This lower half of a toy spider's abdomen carries three AAA cells (10.5 by 44.5 at most, 33 g) in series, used dry indoors, 30,000 a year. From the middle of the cells on the seam with the upper half (y rearward, z up, mm), that half is 122 wide, from y=−55 to 72, with 2.6 screws at (±45,−31) and (±35,44) in 5.6 bosses that end at z=−1.7; the head grips a 2.2 thick flange at y=−68.4, 34 wide and 12.5 deep, with 2.9 screws at x=±24.5, round a neck 26 wide and 10 deep that passes wires. A door 39 by 64 by 1.8, from y=−33 to 31, hooks in at x=±10 in front and takes a 2.9 screw at y=33, through an ear 9.8 across and 4.4 deep with a 5 by 0.5 rubber washer behind it that keeps the screw in the door; a lamp board sits on (0,±21) at z=−11.4; the contacts are 0.3 thick, 10.6 high, 9.5 or 21 wide, and each spring needs 4.8.

Shell, battery box and half of the waist are one PP moulding, so the cells' weight passes from the door through one piece to the neck. The outer wall is 2.2 mm and the box wall 1.6 mm.

Three cells at 11.5 mm pitch need 23 + 10.5 = 33.5 mm, so the pocket is 35 mm wide. It is 11.2 mm deep over the door. The backs of the contacts stand 50.5 mm apart. A 44.5 mm cell, two contacts and a 0.6 mm pip then leave 4.8 mm for the spring. Each contact slides up between the lips of its slot and two ribs, and its tail passes a slit in the roof.

The door lies in a recess with 0.15 mm of play a side, and two windows let its hooks in behind the floor. Wells sink the shell's screw heads. Two posts on the box's roof carry the lamp board, and a 1.6 mm high lip locates the upper half.

A toy with replaceable cells must carry marks, as nothing else shows which way round each cell goes. So the pocket's roof has each cell's shape, to scale, with +, − and 1.5 V; + lies in front for the outer cells and at the rear for the middle one. A 10.5 mm cell centred on its 10.6 mm high contacts lies only 5.3 − 5.25 = 0.05 mm under the roof, and raised marks would push it down. These are sunk 0.3 mm, which leaves 1.6 − 0.3 = 1.3 mm of roof, and the cell keeps all of its 11.2 − 10.5 = 0.7 mm to spare.

CAD program (CadQuery, mm):

```python
"""Abdomen bottom. The origin lies on the seam, 107 in front of the cells' middle; y runs rearward, z up."""

import math
import cadquery as cq

WALL, INNER_WALL = 2.2, 1.6
DRAFT = 0.6  # of bosses, ribs and pockets
PLAY = 0.15  # between mouldings, a side
LEAD_IN = 0.4  # sets the flare at a pilot hole's mouth
LIP_HEIGHT = 1.6
LIP_INSET = 1.2
LIP_DRAFT = 3
ABDOMEN_BOTTOM = [(3, 61.3, 51.7, 92, 179.3, 2.2), (-2, 60.7, 52.2, 92, 178.6, 2.2), (-12, 58, 54, 94, 175, 2.2), (-23, 51, 58, 99, 167, 2.4), (-31, 41, 63, 104, 158, 2.7),
                  (-34, 32, 68, 107, 150, 3)]
NECK_WIDTH, NECK_HEIGHT, NECK_SPAN = 26, 10, (35, 60)  # half of the waist
FLANGE_WIDTH, FLANGE_HEIGHT, FLANGE_Y = 34, 12.5, 38.6  # caught between two saddles in the head
LUG_SCREW, LUG_WIDTH = (24.5, FLANGE_Y), 8  # two screws draw the lugs of both the waist's halves down on the head's lower shell
PILOT_D = 2.1
CLEARANCE_D = 2.9
BOSS_D = 5.6
LONG_PILOT_D = 2.3
LONG_CLEARANCE_D = 3.2
LONG_BOSS_D = 6.5
WELL_D, WELL_BORE, WELL_FLOOR = 9, 5.8, 1.6
SEAT_Z, SPIGOT_Z = -0.5, -1.7  # top of a well, and end of the boss that enters it
ABDOMEN_SCREWS = [(45, 76), (35, 151)]
LAMP_POST = 8
CELL_PITCH = 11.5
BOX_Y, BOX_WIDTH, BOX_LENGTH, BOX_DEPTH = 107, 35, 50.5, 11.2
DOOR, DOOR_WIDTH, DOOR_FRONT, DOOR_REAR = 1.8, 39, 33, 31  # thickness, width, and edges from the box's middle
DOOR_SCREW, DOOR_EAR_D, DOOR_EAR, DOOR_BOSS = 33, 9.8, 4.4, 18  # the screw's head lies sunk in the door's ear
KEEPER_D = 5
KEEPER = 0.5
HOOK_X = 10
HOOK_WIDTH = 6
HOOK_REACH = 2.5
CONTACT = 0.3
CONTACT_WIDTH = 9.5
CONTACT_HEIGHT = 10.6
CONTACT_SLOT, CONTACT_LIP = 1.1, 0.9  # a contact stands between the lips of its slot and two ribs
TAIL_WIDTH = 3
MARK, MARK_LINE, MARK_SIZE = 0.3, 0.7, (37, 9)  # depth and line of the marks in the pocket's roof, and a cell's body there, to scale
VOLTAGE_MARK = [[(-4.9, -2), (-4.2, -2), (-4.2, 2), (-4.9, 2), (-5.9, 1.2), (-5.9, 0.4), (-4.9, 1.2)],  # 1.5 V, written along the cell
                [(-3.2, -2), (-2.5, -2), (-2.5, -1.3), (-3.2, -1.3)],
                [(-1.7, -2), (0.7, -2), (0.7, 0.35), (-1, 0.35), (-1, 1.3), (0.7, 1.3), (0.7, 2), (-1.7, 2), (-1.7, -0.35), (0, -0.35), (0, -1.3), (-1.7, -1.3)],
                [(3.4, -2), (4.2, -2), (5.4, 2), (4.65, 2), (3.8, -0.9), (2.95, 2), (2.2, 2)]]
FLOOR_Z = ABDOMEN_BOTTOM[-1][0]
ROOF_Z = FLOOR_Z + DOOR + BOX_DEPTH
CELL_Z = ROOF_Z - CONTACT_HEIGHT / 2
LAMP_SCREW = 21
FAR = 400
SECTOR = 20  # points in a patch of a shell's skin
UNDER_RIM = 0.6  # the section of each half of the waist is centred so far past the seam


def tan(degrees):
    return math.tan(math.radians(degrees))


def both(*spots):
    """Each place on the right, and its twin on the left."""
    return [(side * x, y) for x, y in spots for side in (1, -1)]


def pair(at, pitch):
    return [(at[0] + side * pitch / 2, at[1]) for side in (-1, 1)]


def together(parts):
    """The solids of several parts on one workplane."""
    return cq.Workplane().newObject([solid for part in parts for solid in part.solids().vals()])


def post(d, z0, z1, at=(0, 0), draft=DRAFT, lead=0):
    """A round post or hole, d across at z0, that widens toward z1 by its draft. lead chamfers it at z0, or flares it if negative."""
    high, r = abs(z1 - z0), d / 2
    end = [(r - lead, 0), (r + abs(lead) * tan(draft), abs(lead))] if lead else [(r, 0)]
    return (
        cq.Workplane(cq.Plane((*at, z0), (1, 0, 0), (0, z0 - z1, 0)))
        .polyline([(0, 0), *end, (r + high * tan(draft), high), (0, high)])
        .close()
        .revolve(360, (0, 0, 0), (0, 1, 0))
    )


def pilot(mouth, end, at, d=PILOT_D):
    """The hole that a screw cuts its thread in; it narrows from its mouth."""
    return post(d, mouth - math.copysign(LEAD_IN / 2, end - mouth), end, at, -DRAFT, -1.25 * LEAD_IN)


def block(wide, long, z0, z1, at=(0, 0), draft=DRAFT):
    """A block or pocket, wide x long at z0, that widens toward z1 by its draft."""
    high = abs(z1 - z0)
    grow = 2 * high * tan(draft)
    return (
        cq.Workplane(cq.Plane((*at, z1), (1, 0, 0), (0, 0, z0 - z1)))
        .rect(wide + grow, long + grow)
        .extrude(high, taper=draft)
    )


def span(rows):
    return sum(math.dist(a[:3], b[:3]) for a, b in zip(rows, rows[1:]))


def row_at(rows, s):
    """The row so far along curves that pass through the given rows and never overshoot them."""
    steps = [math.dist(a[:3], b[:3]) for a, b in zip(rows, rows[1:])]
    ends = [sum(steps[:k]) for k in range(len(steps) + 1)]
    rates = [[(v - u) / h for u, v in zip(a, b)] for a, b, h in zip(rows, rows[1:], steps)]
    slopes = [rates[0], *([2 * p * q / (p + q) if p * q > 0 else 0 for p, q in zip(a, b)] for a, b in zip(rates, rates[1:])), rates[-1]]
    k = min(sum(end <= s for end in ends), len(steps)) - 1
    t, h = (s - ends[k]) / steps[k], steps[k]
    return [(1 + 2 * t) * (1 - t) ** 2 * a + t * (1 - t) ** 2 * h * p + t * t * (3 - 2 * t) * b + t * t * (t - 1) * h * q
            for a, b, p, q in zip(rows[k], rows[k + 1], slopes[k], slopes[k + 1])]


def blend(rows, count):
    """Rows at even steps."""
    return [row_at(rows, span(rows) * k / (count - 1)) for k in range(count)]


def oval(angle, fullness):
    """A point of the unit oval."""
    c, s = math.cos(angle), math.sin(angle)
    r = (abs(c) ** fullness + abs(s) ** fullness) ** (-1 / fullness)
    return r * c, r * s


def loop(points, stretch):
    """A smooth closed outline through points, in stretches of so many of them."""
    def spot(k):
        return cq.Vector(points[k % len(points)])

    def way(k):
        return ((spot(k + 1) - spot(k - 1)).multiply(8) - spot(k + 2) + spot(k - 2)).multiply(1 / 12)

    return cq.Wire.assembleEdges([
        cq.Edge.makeSpline([spot(k + i) for i in range(stretch + 1)], tangents=[way(k), way(k + stretch)],
                           parameters=[float(i) for i in range(stretch + 1)], scale=False)
        for k in range(stretch // 4, len(points), stretch)])


def dome(rows, wall=0, around=40, count=16):
    """A shell's skin through level outlines, or the room that a wall leaves in it."""
    rim, top, outlines = rows[0], abs(rows[-1][0]), []
    for z, half, front, mid, rear, fullness in blend(rows, count):
        half *= 1 - wall / rim[1]
        ahead, behind = (mid - front) * (1 - wall / (rim[3] - rim[2])), (rear - mid) * (1 - wall / (rim[4] - rim[3]))
        points = []
        for i in range(around):
            u, v = oval(2 * math.pi * i / around, fullness)
            points.append((half * u, mid + v * (behind if v > 0 else ahead), z * (1 - wall / top)))
        outlines.append(loop(points, SECTOR))
    return cq.Workplane(obj=cq.Solid.makeLoft(outlines))


def seam_step(rows, inset, high):
    """What lies inside a shell's rim by inset, up to high."""
    _, half, front, mid, rear, fullness = min(blend(rows, 400), key=lambda row: abs(row[0]))
    gaps = [(z, inset + z * tan(LIP_DRAFT)) for z in (-1, high)]
    return dome([(z, half - gap, front + gap, mid, rear - gap, fullness) for z, gap in gaps], count=2)


def neck(wall=0, size=(NECK_WIDTH, NECK_HEIGHT), ends=NECK_SPAN):
    """The lower half of the waist, less a wall all round."""
    return (
        cq.Workplane("XZ")
        .center(0, UNDER_RIM)
        .slot2D(size[0] - 2 * wall, 2 * (size[1] + UNDER_RIM - wall))
        .extrude(-FAR)
        .intersect(block(FAR, ends[1] - ends[0] - 0.2, -size[1] - 1, 3 + wall / 4, (0, sum(ends) / 2)))
    )


def flange():
    return neck(size=(FLANGE_WIDTH, FLANGE_HEIGHT), ends=(FLANGE_Y - WALL / 2, FLANGE_Y + WALL / 2))


def lugs():
    """One on each side of the lower half of the waist; they meet the upper half's at the seam."""
    return (
        cq.Workplane(cq.Plane((0, LUG_SCREW[1], 0), (1, 0, 0), (0, 0, -1)))
        .slot2D(2 * LUG_SCREW[0] + LUG_WIDTH, LUG_WIDTH)
        .extrude(WALL, taper=2 * DRAFT)
        .cut(together([post(LONG_CLEARANCE_D, 0, -WALL, at) for at in both(LUG_SCREW)]))
    )


def well_bores(places, floor):
    """From below: the way for head and driver, the screw's hole, and the seat of the boss."""
    head = SPIGOT_Z - WELL_FLOOR
    return [part for at in places for part in (post(WELL_BORE, head, floor - 1, at), post(CLEARANCE_D, head, SPIGOT_Z, at, 0), post(BOSS_D + 2 * PLAY, SPIGOT_Z, 1, at))]


BRIDGE_WIDTH = CONTACT_WIDTH + CELL_PITCH
BRIDGES = [(-CELL_PITCH / 2, 1), (CELL_PITCH / 2, -1)]
TERMINALS = [(-CELL_PITCH, -1), (CELL_PITCH, 1)]
PLUSES = [(-CELL_PITCH, -1), (0, 1), (CELL_PITCH, -1)]  # each cell's middle across, and the end where its plus lies (1 is the rear)
DOOR_MID, DOOR_LENGTH = BOX_Y + (DOOR_REAR - DOOR_FRONT) / 2, DOOR_FRONT + DOOR_REAR
HOOKS, LEDGE_Z = both((HOOK_X, BOX_Y - DOOR_FRONT)), FLOOR_Z + WALL + 0.4
BACK_LAMP_Z = ROOF_Z + INNER_WALL + LAMP_POST
BACK_LAMP_POSTS = [(0, BOX_Y + side * LAMP_SCREW) for side in (1, -1)]
DOOR_EAR_AT = (0, BOX_Y + DOOR_SCREW)


def door_plate(play=0, wall=0, below=0):
    """The door's plate and ear; with play their recess."""
    grow = 2 * (play + wall)
    return [block(DOOR_WIDTH + grow, DOOR_LENGTH + grow, FLOOR_Z + DOOR + wall, FLOOR_Z - below, (0, DOOR_MID)),
            post(DOOR_EAR_D + grow, FLOOR_Z + DOOR_EAR + wall, FLOOR_Z - below, DOOR_EAR_AT, 3)]


def battery_box(wall):
    """The box and the door's recess, grown by a wall."""
    return [block(BOX_WIDTH + 2 * wall, BOX_LENGTH + 2 * (CONTACT_SLOT - CONTACT + wall), ROOF_Z + wall, FLOOR_Z - 2, (0, BOX_Y)), *door_plate(PLAY, wall, 2)]


def hook_windows():
    """Where the door's hooks pass the floor, and the ledges that they bear on."""
    return [part for x, y in HOOKS for part in (block(HOOK_WIDTH + 1, 2 * HOOK_REACH, FLOOR_Z - 1, FLOOR_Z + 8, (x, y + HOOK_REACH - 2 * PLAY), 0),
                                                block(HOOK_WIDTH + 1, 2 * HOOK_REACH + 1, LEDGE_Z, FLOOR_Z + 8, (x, y), 0))]


def cell_marks():
    """Each cell's shape, poles and voltage, sunk in the pocket's roof; they read from below."""
    long, wide = MARK_SIZE
    marks = []
    for x, plus in PLUSES:
        sketch = (
            cq.Sketch()
            .push([(plus * long / 2, 0)])
            .rect(2, 3.2)  # the cap at its plus
            .reset()
            .rect(long, wide)
            .rect(long - 2 * MARK_LINE, wide - 2 * MARK_LINE, mode="s")
            .push([(14, 0), (-14, 0)])
            .rect(3.5, MARK_LINE)
            .reset()
            .push([(plus * 14, 0)])
            .rect(MARK_LINE, 3.5)  # makes a plus of that minus
            .reset()
        )
        for outline in VOLTAGE_MARK:
            sketch = sketch.polygon([*outline, outline[0]])
        plane = cq.Plane((x, BOX_Y, ROOF_Z - 1), (0, 1, 0), (0, 0, -1))
        marks.append(cq.Workplane(plane).placeSketch(sketch.clean()).extrude(-MARK - 1))
    return marks


def make_room():
    """All that the shell's walls, wells and posts leave free."""
    return (
        cq.Workplane()
        .box(FAR, FAR, FAR, centered=(True, True, False))
        .cut(seam_step(ABDOMEN_BOTTOM, LIP_INSET, LIP_HEIGHT))
        .union(dome(ABDOMEN_BOTTOM, WALL))
        .union(together([neck(WALL, ends=(NECK_SPAN[0] - 1, NECK_SPAN[1] + 2)),
                         block(NECK_WIDTH - 2 * WALL, 12, 0, 5, (0, ABDOMEN_BOTTOM[0][2]), 0)]))
        .cut(together([post(WELL_D, SEAT_Z, FLOOR_Z, at) for at in both(*ABDOMEN_SCREWS)]))
        .cut(together(battery_box(INNER_WALL)))
        .cut(together([post(LONG_BOSS_D, FLOOR_Z + DOOR_BOSS, FLOOR_Z, DOOR_EAR_AT),
                       *(post(BOSS_D, BACK_LAMP_Z, ROOF_Z, at) for at in BACK_LAMP_POSTS)]))
    )


def make_pocket():
    """The room for cells, contacts and door."""
    face, keeper = BOX_LENGTH / 2 - CONTACT - PLAY, FLOOR_Z + DOOR_EAR + KEEPER + 2 * PLAY
    pocket = block(BOX_WIDTH, 2 * (face - CONTACT_LIP), ROOF_Z, FLOOR_Z, (0, BOX_Y))
    pocket = pocket.cut(together([block(1.2, BOX_LENGTH, ROOF_Z - 2.5, ROOF_Z + 1, (side * CELL_PITCH / 2, BOX_Y)) for side in (1, -1)]))  # ribs part the cells
    for wide, places in ((BRIDGE_WIDTH, BRIDGES), (CONTACT_WIDTH, TERMINALS)):
        for x, end in places:
            ribs = pair((x, BOX_Y + end * (BOX_LENGTH / 2 + 1)), wide - 2 * CONTACT_LIP - 2)
            pocket = (
                pocket
                .union(block(wide + 2 * PLAY, CONTACT_SLOT, ROOF_Z, FLOOR_Z, (x, BOX_Y + end * (face + CONTACT_SLOT / 2))))
                .union(block(wide - 2 * CONTACT_LIP, 2 * CONTACT_LIP, ROOF_Z, FLOOR_Z, (x, BOX_Y + end * (face + 0.2 - CONTACT_LIP))))
                .cut(together([block(1, 2, ROOF_Z + 1, CELL_Z, at, 0) for at in ribs]))
            )
    tails = [block(TAIL_WIDTH + 0.6, CONTACT_SLOT, ROOF_Z, ROOF_Z + 3, (x, BOX_Y + end * (face + CONTACT_SLOT / 2 - PLAY)), 0) for x, end in BRIDGES + TERMINALS]
    return (
        pocket
        .union(together(tails))
        .union(together(door_plate(PLAY, below=1)))
        .union(together(hook_windows()))
        .union(together(cell_marks()))
        .union(together([post(KEEPER_D + 0.6, keeper, FLOOR_Z, DOOR_EAR_AT), pilot(keeper, FLOOR_Z + DOOR_BOSS - 1.5, DOOR_EAR_AT, LONG_PILOT_D)]))
    )


def make_abdomen_bottom():
    return (
        dome(ABDOMEN_BOTTOM)
        .union(together([neck(), flange(), lugs()]))
        .cut(make_room())
        .cut(make_pocket())
        .cut(together([*well_bores(both(*ABDOMEN_SCREWS), FLOOR_Z), *(pilot(BACK_LAMP_Z, ROOF_Z + INNER_WALL, at) for at in BACK_LAMP_POSTS)]))
    )


result = make_abdomen_bottom()
```
